A small part on each side of an RJ45 port has to earth the plug's shell, with 1 to 3 N at every mating for 750 matings. From the port's centre plane and front face, the shell's side is at y 5.84 and the port's wall at y 5.95; behind that wall lies a groove 2.1 mm wide, open to the rear, whose floor starts at y 6.3 and z 1.2 and leans outward 0.6 degree, as do its sides. It goes in from the rear and must stay there on its own until a plastic insert follows, which bears on it at z 9.6 and closes the groove at z 12.7. We use 2,000,000 a year.

A shallow bow does this without any fixing: both ends stand on the groove's floor and the crown reaches into the port at y 5.5. It is phosphor bronze, 0.2 mm thick and 1.9 mm wide over most of its length, bent in a progressive die and nickel plated.

The shell pushes the crown back about 0.32 mm. Between supports 11.2 mm apart, with the crown 4.2 mm from the front one, the strip gives 5.4 N/mm, so 1.7 N and about 360 MPa. The long rear leg keeps the rate low and leaves the insert something to press on.

The front end is 0.04 mm a side wider than the groove there, so it wedges until the insert arrives. The rear end is 2.3 mm wide, which fits only the groove's wider rear, so the strip can't go in back to front.

The model, in CadQuery:

```python
"""Shield spring. X is the distance from the port's centre plane, called y in the text and in the names below;
Z runs rearward from the port's front face, and the strip's width lies along Y, about the groove's middle."""

from math import radians, tan
import cadquery as cq

DRAFT = 0.6
FIT = 0.1
FRONT_Z = 1.2
GROOVE_X = 1.05
GROOVE_Y = 6.3
CLEAR_Z = 13.7
SHIELD_T = 0.2
SHIELD_R = 3
CROWN_Y = 5.5
CROWN_Z = 5.5
SHIELD_Z0 = FRONT_Z + FIT
SHIELD_Z1 = 12.5
SHIELD_EDGE = [(GROOVE_X + 0.04, 0), (GROOVE_X + 0.04, SHIELD_Z0 + 0.6), (GROOVE_X - FIT, SHIELD_Z0 + 1),
               (GROOVE_X - FIT, SHIELD_Z1 - 1), (GROOVE_X + FIT, SHIELD_Z1 - 0.6), (GROOVE_X + FIT, CLEAR_Z)]


def both_sides(half):
    """An outline from its half, mirrored in the first coordinate."""
    return half + [(-x, y) for x, y in reversed(half)]


def slope(run, angle):
    return run * tan(radians(angle))


def shield_corners():
    """A shallow bow: both ends stand on the groove's floor, and the crown stands into the port."""
    ends = [(GROOVE_Y + slope(z - FRONT_Z, DRAFT) - SHIELD_T / 2, z) for z in (SHIELD_Z1, SHIELD_Z0)]
    return [ends[0], (CROWN_Y + SHIELD_T / 2, CROWN_Z), ends[1]]


corners = shield_corners()
edge = SHIELD_EDGE
thickness = SHIELD_T
radius = SHIELD_R

middle = [cq.Vector(x, 0, z) for x, z in corners]
path = cq.Wire.makePolygon(middle).fillet(radius + thickness / 2)
bent = (
    cq.Workplane(cq.Plane(origin=middle[0], xDir=(0, 1, 0), normal=middle[1] - middle[0]))
    .rect(2 * max(edge)[0] + 1, thickness)
    .sweep(path)
)

start = min(corners)[0] - 1
end = max(corners)[0] + 1
outline = cq.Workplane("YZ", origin=(start, 0, 0)).polyline(both_sides(edge)).close().extrude(end - start)

result = bent.intersect(outline)
```
